The forearm of a 3 kg welding robot carries the wrist and houses its bend drive; 1,000 a year, tooling under €5,000, and light, since the shoulder lifts it. Let x run along the roll axis from the elbow and y to the left. At x = 169 it meets a steel sleeve with a 46 mm spigot, eight M5 screws on a 58 mm circle and a 5 mm dowel at radius 29. At x = 650 the wrist, 82 mm wide, swings on two 40 x 52 x 7 bearings and sweeps 95 mm behind its axis, and 100 mm at 40 mm above or below it. A 60 mm square motor with a 50 mm pilot lies across at x = 515, its face at y = -42; gears run between y = -53 and -74, on axles with 12 mm feet at x = 560 and 605. Wires come through the sleeve and pass the wrist on the left. The tool's weight acts 260 mm beyond the wrist axis.

A tube, a fork and a gearbox in one light piece point to a cored sand casting in A356-T6. The tube is about 70 mm across with 6 mm walls. The tool bends it at x = 250 with 29.4 N × 0.66 m = 19 N m, or about 1 MPa, so strength does not set that wall.

Ahead of it the body widens into a fork with 84 mm between the cheeks, 1 mm clear of the wrist on each side. The throat lies at x = 552, 98 mm behind the axis, and slopes back above and below its middle, so it clears the sweep.

The right cheek is also the gearbox: a room 21 mm deep with an 11 mm floor, in which the axles' feet sit 9 mm deep. The motor enters through an opening on the left, which the wires share, and a bar inside holds their clip.

One 47 mm line bore runs through both cheeks, so the bearing seats can be located from a common axis.

The part in CadQuery (millimetres):

```python
"""Forearm."""

from math import cos, radians, sin, tan
import cadquery as cq


def polar(radius, angle, centre=(0, 0)):
    return centre[0] + radius * cos(radians(angle)), centre[1] + radius * sin(radians(angle))


def ring(circle, count, start=0, centre=(0, 0)):
    return [polar(circle / 2, start + 360 * k / count, centre) for k in range(count)]


def grid(us, vs):
    return [(u, v) for u in us for v in vs]


def shifted(places, by):
    return [(u + by[0], v + by[1]) for u, v in places]


def box(u0, u1, v0, v1, radius=0):
    return [(u0, v0, radius), (u1, v0, radius), (u1, v1, radius), (u0, v1, radius)]


FOREARM_LENGTH = 650
CENTRE = [(0, 0)]
STOCK = 2.5
DRAFT = 1.5
SNUG = 0.02
LEAD_IN = 0.5
GASKET = 0.5
MARK, MARK_DEPTH = (10, 2), 1  # a pair of notches across a joint lines up at its zero, for mastering
PITCH = {3: 0.5, 4: 0.7, 5: 0.8, 6: 1, 8: 1.25, 10: 1.5, 12: 1.75, 16: 2}
CLEAR = {3: 3.4, 4: 4.5, 5: 5.5, 6: 6.6, 8: 9, 12: 13, 16: 18}
DOWEL = 5
SMALL_PILOT, SMALL_CIRCLE = 50, 70
FOREARM_ROOT = 169
FOREARM_SCREWS = ring(58, 8, 22.5)
J4_SPIGOT = 46
J4_BORE = 38
SHAFT_DOWEL = [polar(29, 90)]
FOREARM_ROWS = [(FOREARM_ROOT - STOCK, -35, 35, 0, 35.4, 34), (250, -35, 35, 0, 35.4, 34), (330, -35, 35, 0, 35.4, 34), (362, -36, 42, 0, 41, 30), (395, -41, 55.5, 0, 47, 22),
                (440, -61, 55.5, 0, 48, 15), (482, -76.5, 55.5, 0, 48, 9), (520, -76.5, 55.5, 0, 48, 6), (620, -76.5, 55.5, 0, 48, 6), (715, -76.5, 55.5, 0, 48, 6)]
FOREARM_ROOM_ROWS = [(190, -20, 20, 0, 20.3, 19), (215, -29, 29, 0, 29.4, 28), (330, -29, 29, 0, 29.4, 28), (362, -30, 33, 0, 32, 25), (395, -33, 42, 0, 39, 18),
                     (440, -53, 42, 0, 41, 12), (468, -62, 42, 0, 41, 10)]
J5_AXIS, J5_STAGE = (FOREARM_LENGTH, 0), 45
J5_MOTOR_AXIS, *J5_AXLES = [(FOREARM_LENGTH - k * J5_STAGE, 0) for k in (3, 2, 1)]
CHEEK, GEAR_FLOOR, GEAR_FACE, CABLE_FACE, WRIST_BEARING, WRIST_SEAL = 42, 53, 74, 53, (40, 52, 7), (40, 47, 4)
FOREARM_NOSE = [(683, 60), (709, 30, 10), (709, -30, 10), (683, -60), (730, -60), (730, 60)]
FORK_GAP = [(530, 60), (552, 28, 10), (552, -28, 10), (530, -60), (730, -60), (730, 60)]
GEAR_ROOM = [(496, -12, 11), (530, -31, 11), (550, -35.5, 11), (600, -36, 11), (687, -36, 33), (687, 36, 33), (600, 36, 11), (550, 35.5, 11), (530, 31, 11), (496, 12, 11)]
GEAR_LID_SCREWS = [(483, 0), *grid((521, 585, 637), (-40, 40)), *grid([697], (-30, 30))]
AXLE_FOOT = 12
AXLE_SEAT = 9
CABLE_LID_SCREWS = [(400, 0), *grid((480, 590), (-38.5, 38.5)), *grid([696], (-24, 24))]
BAR_FACE = 4
BAR_CLIP, WRIST_CLIP = (425, -7), (565, 16)
SMALL_MOTOR_SCREWS, J5_SCREW_SEAT, MOTOR_POCKET = ring(SMALL_CIRCLE, 4, 45), 48, (63, 63)
POINTER_TIP, FIXTURE_TAP, FIXTURE_SEAT = 52, [(635, -49)], 45.5
FOREARM_CUTS = [("face", "cable lid face", "+Y", CABLE_FACE, [(545, 0)], (340, 100), STOCK + 1),
                ("bore", "left bearing seat", "+Y", CABLE_FACE, [J5_AXIS], WRIST_BEARING[1] - SNUG, WRIST_BEARING[2]),
                ("line bore", "left shoulder and right seal seat", "+Y", CABLE_FACE - WRIST_BEARING[2], [J5_AXIS], WRIST_SEAL[1], CABLE_FACE + GEAR_FLOOR - 3),
                ("pocket", "motor seat", "+Y", STOCK - CHEEK, [J5_MOTOR_AXIS], MOTOR_POCKET, STOCK + GASKET),
                ("register", "motor register", "+Y", -CHEEK, [J5_MOTOR_AXIS], SMALL_PILOT, 4),
                ("tap through", "cable lid screws", "+Y", CABLE_FACE, [*CABLE_LID_SCREWS, WRIST_CLIP], 4, 14),
                ("tap through", "harness clip", "+Y", BAR_FACE, [BAR_CLIP], 4, 8),
                ("notch", "J5 zero mark", "+Y", CABLE_FACE, [(FOREARM_NOSE[1][0], 0)], MARK, MARK_DEPTH),
                ("face", "gear lid face", "-Y", -GEAR_FACE, [(585, 0)], (260, 100), STOCK + 1),
                ("pocket", "gear room", "-Y", -GEAR_FACE, CENTRE, GEAR_ROOM, GEAR_FACE - GEAR_FLOOR),
                ("bore", "right bearing seat", "-Y", -GEAR_FLOOR, [J5_AXIS], WRIST_BEARING[1] - SNUG, WRIST_BEARING[2]),
                ("round", "pinion passage", "-Y", -GEAR_FLOOR, [J5_MOTOR_AXIS], 32, 9),
                ("sink", "motor screw heads", "-Y", -GEAR_FACE, shifted(SMALL_MOTOR_SCREWS, J5_MOTOR_AXIS), 8, GEAR_FACE - J5_SCREW_SEAT),
                ("drill", "motor screws", "-Y", -J5_SCREW_SEAT, shifted(SMALL_MOTOR_SCREWS, J5_MOTOR_AXIS), CLEAR[4], 9),
                ("flat ream", "axles", "-Y", -GEAR_FLOOR, J5_AXLES, AXLE_FOOT, AXLE_SEAT),
                ("tap", "gear lid screws", "-Y", -GEAR_FACE, GEAR_LID_SCREWS, 4, 9),
                ("face", "root", "-X", FOREARM_ROOT, CENTRE, (2 * POINTER_TIP + 4, 74), STOCK + 1),
                ("notch", "J4 zero mark", "-X", FOREARM_ROOT, [(POINTER_TIP, 0)], MARK, MARK_DEPTH),
                ("bore", "sleeve pilot", "-X", FOREARM_ROOT, CENTRE, J4_SPIGOT, 5),
                ("tap", "forearm screws", "-X", FOREARM_ROOT, FOREARM_SCREWS, 5, 13),
                ("ream", "dowel", "-X", FOREARM_ROOT, SHAFT_DOWEL, DOWEL + SNUG, 7),
                ("sink", "mastering fixture seat", "+Z", FIXTURE_SEAT + STOCK, FIXTURE_TAP, 16, STOCK),
                ("tap", "mastering fixture", "+Z", FIXTURE_SEAT, FIXTURE_TAP, 5, 7)]
AXES = {"X": cq.Vector(1, 0, 0), "Y": cq.Vector(0, 1, 0), "Z": cq.Vector(0, 0, 1)}


def on(axis, level):
    """The sketch plane across an axis: (y, z) on X, (x, z) on Y, (x, y) on Z."""
    return cq.Plane.named({"X": "YZ", "Y": "XZ", "Z": "XY"}[axis], (AXES[axis] * level).toTuple())


def outward(side):
    return AXES[side[1]] * (1 if side[0] == "+" else -1)


def outline(corners):
    """A flat polygon of (u, v, radius) corners."""
    face = cq.Face.makeFromWires(cq.Wire.makePolygon([cq.Vector(c[0], c[1], 0) for c in corners], close=True))
    for u, v, radius in (c for c in corners if len(c) > 2 and c[2]):
        corner = min(face.Vertices(), key=lambda p: (p.Center() - cq.Vector(u, v, 0)).Length)
        face = face.fillet2D(radius, [corner])
    return face


def rectangle(size, at=(0, 0), corner=0):
    (width, height), (u, v) = size, at
    return outline(box(u - width / 2, u + width / 2, v - height / 2, v + height / 2, corner))


def pad(axis, start, end, face):
    """Extrudes an outline from one level to another."""
    return cq.Workplane(obj=cq.Solid.extrudeLinear(face.moved(on(axis, start).location), AXES[axis] * (end - start)))


def spun(rows, places):
    """Revolves (diameter, z) rows about z, at each place."""
    tool = cq.Workplane("XZ").polyline([(d / 2, z) for d, z in rows]).close().revolve(360, (0, 0, 0), (0, 1, 0)).val()
    return cq.Workplane(obj=cq.Compound.makeCompound([tool.moved(place) for place in places]))


def mouths(side, level, at):
    """A frame at each place on a face, with z out of the metal."""
    return [cq.Plane(on(side[1], level).toWorldCoords(p), normal=outward(side)).location for p in at]


def pilot_hole(kind, size, depth):
    """Diameter and full depth of the drill that goes before a blind tap or reamer."""
    return (size - PITCH[size], depth + 3 * PITCH[size]) if kind == "tap" else (round(size - 0.2, 1), depth + (0.6 if kind == "flat ream" else 1))


def machined(body, cuts):
    """Cuts the faces, seats and holes of a list."""
    for kind, _, side, level, at, size, depth in cuts:
        axis, out, places = side[1], 1 if side[0] == "+" else -1, mouths(side, level, at)
        if kind == "face":
            tool = pad(axis, level, level + out * (depth + 1), rectangle(size, at[0]))
        elif kind in ("pocket", "notch"):
            if isinstance(size, list):
                shape = outline(size)
            else:
                shape = rectangle(size, at[0], min(size) / 2 - 0.01 if kind == "notch" else 10.5)
            tool = pad(axis, level + out, level - out * depth, shape)
        elif kind in ("tap", "ream", "flat ream"):
            drill, deep = pilot_hole(kind, size, depth)
            tool = spun([(0, 0), (size, 0), (size, -depth), (drill, -depth), (drill, -deep), (0, -deep - drill / 2 * tan(radians(20)) * (kind != "flat ream"))], places)
        elif kind == "bore":
            tool = spun([(0, 1), (size, 1), (size, 0), (size + 2 * LEAD_IN, 0), (size, -LEAD_IN), (size, -depth), (0, -depth)], places)
        else:
            floor = -depth - (0 if kind in ("sink", "round", "register") else 2 * PITCH[size] + 1 if "tap" in kind else 1)
            tool = spun([(0, 1), (size, 1), (size, floor), (0, floor)], places)
        body = body.cut(tool)
    return body


def even(rows, step=18):
    """Rows at even steps, on curves that pass through the given ones without overshooting."""
    rates = [[(v - u) / (b[0] - a[0]) for u, v in zip(a, b)] for a, b in zip(rows, rows[1:])]
    slopes = [rates[0], *([2 * p * q / (p + q) if p * q > 0 else 0 for p, q in zip(a, b)] for a, b in zip(rates, rates[1:])), rates[-1]]
    count, result = round((rows[-1][0] - rows[0][0]) / step), []
    for i in range(count + 1):
        place = rows[0][0] + (rows[-1][0] - rows[0][0]) * i / count
        k = max(j for j in range(len(rows) - 1) if rows[j][0] <= place)
        span = rows[k + 1][0] - rows[k][0]
        t = (place - rows[k][0]) / span
        result.append([(1 + 2 * t) * (1 - t) ** 2 * a + t * (1 - t) ** 2 * span * p + t * t * (3 - 2 * t) * b + t * t * (t - 1) * span * q
                       for a, b, p, q in zip(rows[k], rows[k + 1], slopes[k], slopes[k + 1])])
    return result


def lofted(axis, rows):
    """Lofts rounded sections that lean in from the parting by the draft."""
    sections, lean = [], tan(radians(DRAFT))
    for level, start, end, middle, half, radius in even(rows):
        low, high = half + start * lean, half - end * lean
        corners = [(0, middle - half), (end, middle - high, radius), (end, middle + high, radius),
                   (0, middle + half), (start, middle + low, radius), (start, middle - low, radius)]
        sections.append(outline(corners).moved(on(axis, level).location).outerWire())
    return cq.Workplane(obj=cq.Solid.makeLoft(sections))


def forearm_skin():
    pointer = (  # J4 pointer
        cq.Workplane("ZX", origin=(FOREARM_ROOT + 4.5, 28, 0))
        .placeSketch(cq.Sketch().rect(14, 13).vertices().fillet(2))
        .extrude(POINTER_TIP - 28, taper=2)
    )
    return lofted("X", FOREARM_ROWS).cut(pad("Y", -90, 70, outline(FOREARM_NOSE))).union(pointer)


def forearm_room():
    return (
        lofted("X", FOREARM_ROOM_ROWS)
        .union(cq.Workplane("YZ", origin=(150, 0, 0)).circle(J4_BORE / 2).extrude(50))
        .union(pad("Y", 20, 66, outline([(408, -22, 8), (465, -29, 8), (490, -29), (490, 29), (465, 29, 8), (408, 22, 8)])))
        .union(pad("Y", -10, 25, outline(box(450, 490, -24, 24, 5))))
        .union(pad("Y", STOCK - CHEEK, 66, rectangle((65, 66), J5_MOTOR_AXIS, 11)))
        .union(pad("Y", -CHEEK, CHEEK, outline(FORK_GAP)))
        .union(pad("Y", -GEAR_FLOOR - STOCK, -88, outline([(502, -9, 5), (550, -32, 10), (683, -32, 30), (683, 32, 30), (550, 32, 10), (502, 9, 5)])))
        .union(cq.Workplane("XZ", origin=(J5_AXIS[0], 66, 0)).circle(42 / 2).extrude(66 + 70))
        .cut(pad("Z", -50, 50, rectangle((12, 8), (BAR_CLIP[0], BAR_FACE - 4), 2)))  # the wrist harness is clipped to this bar
    )


skin = forearm_skin()
room = forearm_room()

result = machined(skin.cut(room), FOREARM_CUTS)
```
